This wall closes the left end of a barbecue's barrel and carries the fuel and burner unit. From the barrel's axis and the wall's outer face: the shell is 478 mm across outside and stops 4.5 mm inside that face; the shut lid, 240.2 mm in inside radius, reaches to 12.5 mm from it and rests on the wall's edge; a burner duct 110 wide and 100 high passes through, its top 115 below the axis, with a flange and screw heads 5 mm higher; six M6 screws sit 100 to each side, at 24, 80 and 195 below; two M4 clinch nuts sit 18 to each side, 9 below; and a sensor lead passes 44 below. The unit's 1.5 mm mounting plate stands 3 mm outside the wall, on spacers at the M6 screws, and a felt gasket between them closes the gap round the duct; inside, a 1.2 mm steel angle 360 long, welded on and held by the screws at 80 below, stiffens the wall. Moving the grill pulls up with 220 N, 306 mm outside the wall, which is hot inside and rained on outside; 20,000 are needed a year.

The wall must close a round shell, hold up a lid and take 220 × 0.306 = 67 N m. I draw it as a shallow dish from 1.2 mm DC01 steel: at 20,000 a year a press tool pays, and the rim stiffens the edge.

The rim is 239 mm in inside radius, so the shell slides in and is welded. Its outside is then 240.2, just the lid's radius. It is 20 mm deep, which laps the shell by 15.5 mm and gives the lid 7.5 mm to rest on. The 3 mm inside bend clears the shell's end.

The port is 114 by 110 mm with 3 mm corners. It leaves 2 mm beside and below the duct but 8 above, so the burner slides in with its flange and screws fitted. The six M6 holes are 7 mm, the nut seats 5.4 and the lead hole 8. All are pierced after the draw, which would pull them out of place. Heat-resistant paint follows welding.

CAD program (FreeCAD, mm):

```python
"""Left wall. The origin is the barrel's centre, with z up; the wall's outer face is at x = -317.5."""

import FreeCAD as App
import Part
from FreeCAD import Vector

WALL = 1.2
CLEAR_M6 = 7
SEAT_M4 = 5.4
LEAD_HOLE = 8
SHELL_R = 239
HALF = 317.5
RIM = 20
BEND_R = 3
REST_Z = -90
SHIELD_Z = -22
DUCT_Y = 55
DUCT_TOP = -115
DUCT_LOW = -215
PORT_Y, PORT_TOP, PORT_LOW = DUCT_Y + 2, DUCT_TOP + 8, DUCT_LOW - 2
SIDES = (-1, 1)
X_AXIS = Vector(1, 0, 0)

# Hole centres as (y, z)
WALL_SCREWS = [(s * 100, z) for s in SIDES for z in (-195, -24)]
REST_SCREWS = [(s * 100, REST_Z + 10) for s in SIDES]
MOUNT_HOLES = WALL_SCREWS + REST_SCREWS
SHIELD_SCREWS = [(s * 18, SHIELD_Z + 13) for s in SIDES]  # seats of the M4 clinch nuts, whose screws end short of the unit's mounting plate
SENSOR_LEAD = (0, SHIELD_Z - 22)
LEFT_HOLES = [(MOUNT_HOLES, CLEAR_M6), (SHIELD_SCREWS, SEAT_M4), ([SENSOR_LEAD], LEAD_HOLE)]


def rounded_disc(radius, x, length, bend):
    disc = Part.makeCylinder(radius, length, Vector(x, 0, 0), X_AXIS)
    end_edges = [e for e in disc.Edges if abs(e.CenterOfMass.x - x) < 0.001]
    return disc.makeFillet(bend, end_edges)


# Round sheet with a rim bent inwards
inside = rounded_disc(SHELL_R, -HALF + WALL, RIM - WALL, BEND_R)
wall = rounded_disc(SHELL_R + WALL, -HALF, RIM, BEND_R + WALL).cut(inside)

# Duct port
port = Part.makeBox(12, 2 * PORT_Y, PORT_TOP - PORT_LOW, Vector(-HALF - 6, -PORT_Y, PORT_LOW))
port = port.makeFillet(3, [e for e in port.Edges if e.BoundBox.XLength > 1])
wall = wall.cut(port)

for places, d in LEFT_HOLES:
    for y, z in places:
        wall = wall.cut(Part.makeCylinder(d / 2, WALL + 2, Vector(-HALF - 1, y, z), X_AXIS))

result = wall
Part.show(result)
```
